Gas springs hold up the door of a machine guard. I need the fixed seat for a spring's lower end, on the inside of the guard's side sheet. The sheet is 3 mm steel, and its inner face is the datum.

The spring ends in an eye 10 mm wide, whose middle must be 31.4 mm from the sheet. It turns on a shoulder screw with a shoulder 10 mm across and 12 mm long, and an M8 thread 13 mm long. The spring pushes with 200 N, square to the screw, and swings as the door opens. There are two on each guard, so 40 a year.

The eye sits midway along the 12 mm shoulder, with 1 mm of play on each side, so the boss ends 6 mm short of the eye's middle. That sets the length, 31.4 - 6 = 25.4 mm. What remains to choose is the diameter, and the thin sheet decides that. The spring pushes at the eye's middle, 31.4 mm from the sheet, which makes 6.3 Nm at the weld. A foot 31.75 mm across spreads this over a ring weld about 100 mm long. In the boss itself the stress is only 2 MPa.

It is sawn from round S235 bar and has one M8 thread right through, longer than the screw's 13 mm. The sawn end is the seat for the screw's shoulder, so the saw cut must be square. A round boss needs no turning to a position when it is welded on.

The model, in FreeCAD:

```python
"""Strut boss. z = 0 is the seat for the screw's shoulder; the sheet's inner face lies at z = -25.4."""

import FreeCAD as App
import Part
from FreeCAD import Vector

P25 = 25.4
P32 = 31.75


def round_tube(a, b, d, wall):
    base = Vector(0, 0, a)
    outer = Part.makeCylinder(d / 2, b - a, base)
    bore = Part.makeCylinder(d / 2 - wall, b - a, base)
    return outer.cut(bore)


def make_strut_boss():
    return round_tube(-P25, 0, P32, (P32 - 8) / 2)


result = make_strut_boss()
Part.show(result)
```
